The spindle drive of a benchtop wafer coater stands on four posts above a 5 mm aluminium base. Two ribs, each under one pair of posts, must keep the base from flexing. Dimensions run from the rib's middle, on the base's top.
- Posts: 16 mm across, 36 mm before and behind the middle, each drawn down by an M6 screw from below the base.
- Base: M4 threads 82 and 128 mm before and behind the middle.
- The cabinet holds the base about 150 mm before the middle of both ribs, and behind the middle of one; the posts' load should reach that far.
- Load: a wafer 1 mm off centre pulls with 21 N at 6,000 rpm, 241 mm above the base. As it pulls forward or back, each post sees 21 × 241 / (2 × 72) = 35 N, up and down, 100 times a second.
- Room: 141 mm each way along, 13 mm to each side, 27 mm high.
- 240 a year.

Stiffness decides this part, since 35 N is a small load but it reverses 100 times a second. A channel of 25 × 25 × 2 mm has a second moment of area of about 9,100 mm⁴. A strip of the 5 mm base as wide has 25 × 5³ / 12 = 260, so the rib is some 35 times as stiff.

It is stock 6063-T6 channel, sawn to 276 mm and drilled in a jig, which needs no tooling for 240 a year. Three of the four ends stop about 12 mm short of where the cabinet holds the base, so little bare plate is left to bend there.

The open side faces up. The floor then lies flat on the base, and each M6 screw clamps post, floor and base solidly together. The 21 mm between the flanges takes the 16 mm posts and leaves the M4 screws within reach from above. Holes are 6.6 mm for the posts' screws and 4.5 mm for the rest.

The model, in CadQuery:

```python
"""Base rib. Two of the drive's posts stand in it, and it leads their load to the cabinet's front and rear."""

import cadquery as cq

CLEAR = {3: 3.4, 4: 4.5, 5: 5.5, 6: 6.6}  # ISO 273, medium
PLATE_W = 92
PLATE_CORNER_R = 10
RIB_W, RIB_H, RIB_WALL, RIB_L, RIB_SCREW_PITCHES = 25, 25, 2, 276, (164, 256)  # stock channel
DRIVE_POST_PITCH = PLATE_W - 2 * PLATE_CORNER_R

RIB_POSTS = [(side * DRIVE_POST_PITCH / 2, 0) for side in (1, -1)]
RIB_SCREWS = [(side * pitch / 2, 0) for pitch in RIB_SCREW_PITCHES for side in (1, -1)]

rib = (
    cq.Workplane("XY")
    .box(RIB_L, RIB_W, RIB_H, centered=(True, True, False))
    .cut(
        cq.Workplane("XY", origin=(0, 0, RIB_WALL))
        .box(RIB_L, RIB_W - 2 * RIB_WALL, RIB_H, centered=(True, True, False))
    )
)
rib = rib.cut(
    cq.Workplane("XY")
    .pushPoints(RIB_POSTS)
    .circle(CLEAR[6] / 2)
    .extrude(RIB_WALL)
)
rib = rib.cut(
    cq.Workplane("XY")
    .pushPoints(RIB_SCREWS)
    .circle(CLEAR[4] / 2)
    .extrude(RIB_WALL)
)

result = rib
```
